This ring closes a greased bearing cartridge and holds the outer ring of its bearing in place, at three stations of a two-axis calibration table that must turn smoothly down to 0.001 deg/s. Two of the stations hold a matched pair of ball bearings, each 20 mm wide, with a 20 mm spacer between them; the third holds a single roller bearing, also 20 mm wide. From the bearing's end face as datum, the steel sleeve around it stands 2 mm proud, with a 110 mm bore, a 134 mm outside and six M4 threads on a 122 mm circle; an 84 mm shaft turns through the middle, nothing may touch the bearing inside 100 mm diameter, and the nearest rotating flange is 14 mm away. The cap carries up to 255 N of thrust, keeps dust out and grease in, and is needed 120 times a year.

Smooth slow rates rule out a rubbing lip. The cap seals with a gap instead: its 85 mm bore leaves 0.5 mm round the 84 mm shaft.

It is turned from 303 stainless tube, which cuts cleanly and needs no coating. A 109.9 mm spigot enters the sleeve and presses only on the outer ring, between 100 mm and its own edge. Inside 100 mm the face is cut back 1 mm, so it clears whatever turns.

The spigot is 3.2 mm long and the sleeve stands only 2 mm proud. The 1.2 mm that stays open under the flange is there so that the screws still clamp when the bearings are narrow. For a pair, 0.5 mm would be too little: each bearing of a matched pair may be 0.25 mm under width, and the two together would use up all 0.5 mm before the spacer, sleeve and spigot add their own errors. A gap of 1.2 mm leaves 0.7 mm for those errors, which at ISO 2768-m come to 0.2 + 0.3 + 0.1 = 0.6 mm.

The flange is 4.8 mm thick and takes six countersunk M4 screws flush. At 255 N each carries about 43 N. Its 133.6 mm outside stays within the sleeve's diameter.

CAD program (FreeCAD, mm):

```python
"""Bearing cap."""

import math
import FreeCAD as App
import Part
from FreeCAD import Vector

SLIP = 0.1
BEARING_OD = 110
NECK_D = 84
LIP_D = 100
CAP_Z, NOSE_Z, CAP_GAP, CAP_PCD = -8, -2, 1.2, 122  # the gap stays open under the flange, so that the cap clamps; a pair of bearings at its narrowest uses up 0.5 of it, and other length errors up to 0.6
SLEEVE_D = 134
SEAL_D = NECK_D + 1
CLEAR = {2.5: 2.9, 3: 3.4, 4: 4.5, 5: 5.5, 6: 6.6, 8: 9}
SUNK_HEAD = 2.24  # ISO 10642, times the thread


def drill(shape, points, size, thickness):
    """Cuts countersunk clearance holes, with the heads of the screws at the points and the holes going up."""
    d = CLEAR[size]
    csink = SUNK_HEAD * size + 0.04
    shape = shape.cut([Part.makeCylinder(d / 2, thickness, p) for p in points])
    return shape.cut([Part.makeCone(csink / 2, d / 2, (csink - d) / 2, p) for p in points])


def polar(r, angle):
    return (r * math.cos(math.radians(angle)), r * math.sin(math.radians(angle)))


def circle_of(pcd, count, start=0):
    return [polar(pcd / 2, start + k * 360 / count) for k in range(count)]


def profile(*corners, edge=0.5):
    """A turned section from (diameter, z) corners, anticlockwise, as points in the XZ plane. Outside corners are chamfered by edge, or by a third number."""
    points = [Vector(c[0] / 2, 0, c[1]) for c in corners]
    section = []
    for k, corner in enumerate(corners):
        here = points[k]
        come = (here - points[k - 1]).normalize()
        go = (points[(k + 1) % len(points)] - here).normalize()
        size = corner[2] if len(corner) > 2 else edge * (come.cross(go).y < -0.9 and here.x > 0)
        section += [here - come * size, here + go * size] if size else [here]
    return section


def turn(section):
    """Revolves a section about z."""
    face = Part.Face(Part.makePolygon(section + section[:1]))
    return face.revolve(Vector(0, 0, 0), Vector(0, 0, 1), 360)


CAP_BOLTS = circle_of(CAP_PCD, 6)
CAP_SECTION = profile(
    (SEAL_D, CAP_Z), (SLEEVE_D - 4 * SLIP, CAP_Z), (SLEEVE_D - 4 * SLIP, NOSE_Z - CAP_GAP), (BEARING_OD - SLIP, NOSE_Z - CAP_GAP), (BEARING_OD - SLIP, 0),
    (LIP_D, 0, 0), (LIP_D, -1), (SEAL_D, -1))

cap = turn(CAP_SECTION)
cap = drill(cap, [Vector(x, y, CAP_Z) for x, y in CAP_BOLTS], 4, NOSE_Z - CAP_GAP - CAP_Z)

result = cap
Part.show(result)
```
